A sweeper needs its rear safety lidar held, and shielded from knocks, at the right rear corner of the chassis. The datum is the lower rear corner of the steel side plate, on its outer face. The lidar's axis lies 54 mm outward and 28 mm behind it, and its base is 18 mm above it. The unit is 60 mm square and 50 mm high, and scans level, 55 mm above the datum: to the outer side, rearward, and inward behind the whole tail. Two M5 screws, 84 mm apart, enter its back lug 42 mm ahead of the axis and 10 mm above its base; its plugs leave there too. A drawer front as wide as the chassis, flush with the plate's outer face, slides out rearward right beside it. Nothing may hang below the datum or stand more than 120 mm outward. It meets road spray and the odd bollard. Yearly need: 150.

The scan must stay open to the rear and to both sides, while knocks can come from above, below and behind. A C-shaped bracket does both: an upright wall in front of the lidar, with a floor and a roof folded rearward from it. I cut it by laser from 4 mm S235, fold it twice and weld it to the side plate.

The wall is 109 mm wide and 84 mm high. Floor and roof reach 80 mm back, 4 mm past the lidar, so a bollard meets steel first. They leave 14 mm under the lidar and 12 mm over it. Their outer corners are rounded to 20 mm.

Behind the side plate, both flanges step out to 7 mm from its face, which lets the drawer's front pass. Two pressed-in M5 nuts hold the lidar, and a 40 × 16 mm opening between them passes its plugs.

The part in CadQuery (millimetres):

```python
"""Scanner bracket. Holds the rear lidar beside the drawer's way; its floor and roof take the knocks.
x = 0 is the machine's middle and +x its left, +y points rearward, and z = 0 is the road. The brief's datum, the side plate's lower rear corner, is at (-361, 880, 110)."""

import cadquery as cq

SIDES = (1, -1)  # left, right
CLINCH = {4: (5.4, 7.9, 2), 5: (6.4, 8.7, 2), 6: (8.7, 11, 4)}  # hole, body, height
ARM_T = 4
SEAM = 0.08  # each edge of a welded seam stands back by this
GROUND_CLEAR = 110
DECK_X = 470
WALL_X, WALL_T, TAIL_Y = 353, 8, 880  # inner face, thickness and rear edge of the side plates
WALL_OUT = WALL_X + WALL_T
SCANNER_X, SCANNER_Y, SCANNER_Z = -415, 862, 128  # x of the rear lidar's axis, y of the wall's front face, z of the lidar's base; it scans 165 mm over the road, behind the whole tail
SCANNER_BRACKET, SCANNER_WAY = (DECK_X, 80, 194), (40, 16)  # its outer edge, reach and top; the opening for the plugs

SCANNER_SCREWS = [(SCANNER_X + s * 42, SCANNER_Z + 10) for s in SIDES]

(out, reach, top), root, clear = SCANNER_BRACKET, -WALL_OUT - SEAM, -WALL_OUT - 7
rear, height = SCANNER_Y + reach, top - GROUND_CLEAR

# the plan, with the outsides of both bends
bracket = (
    cq.Workplane("XY", origin=(0, 0, GROUND_CLEAR))
    .moveTo(root, SCANNER_Y)
    .lineTo(-out, SCANNER_Y)
    .lineTo(-out, rear - 20)
    .tangentArcPoint((-out + 20, rear), relative=False)
    .lineTo(clear - 8, rear)
    .tangentArcPoint((clear, rear - 8), relative=False)
    .lineTo(clear, TAIL_Y + 2)
    .lineTo(root, TAIL_Y - 4)
    .close()
    .extrude(height)
    .edges("|X and <Y")
    .fillet(2 * ARM_T)
)

# the hollow between wall, floor and roof; the inside radius is the sheet's thickness
hollow = (
    cq.Workplane("XY", origin=(-out - 10, SCANNER_Y + ARM_T, GROUND_CLEAR + ARM_T))
    .box(out + root + 20, reach + 10, height - 2 * ARM_T, centered=False)
    .edges("|X and <Y")
    .fillet(ARM_T)
)

screws = (
    cq.Workplane("XZ", origin=(0, SCANNER_Y, 0))
    .pushPoints(SCANNER_SCREWS)
    .circle(CLINCH[5][0] / 2)
    .extrude(2 * ARM_T, both=True)
)

opening = (
    cq.Workplane("XZ", origin=(SCANNER_X, SCANNER_Y, SCANNER_Z + 13))
    .box(*SCANNER_WAY, 4 * ARM_T)
    .edges("|Y")
    .fillet(6)
)

result = bracket.cut(hollow).cut(screws).cut(opening)
```
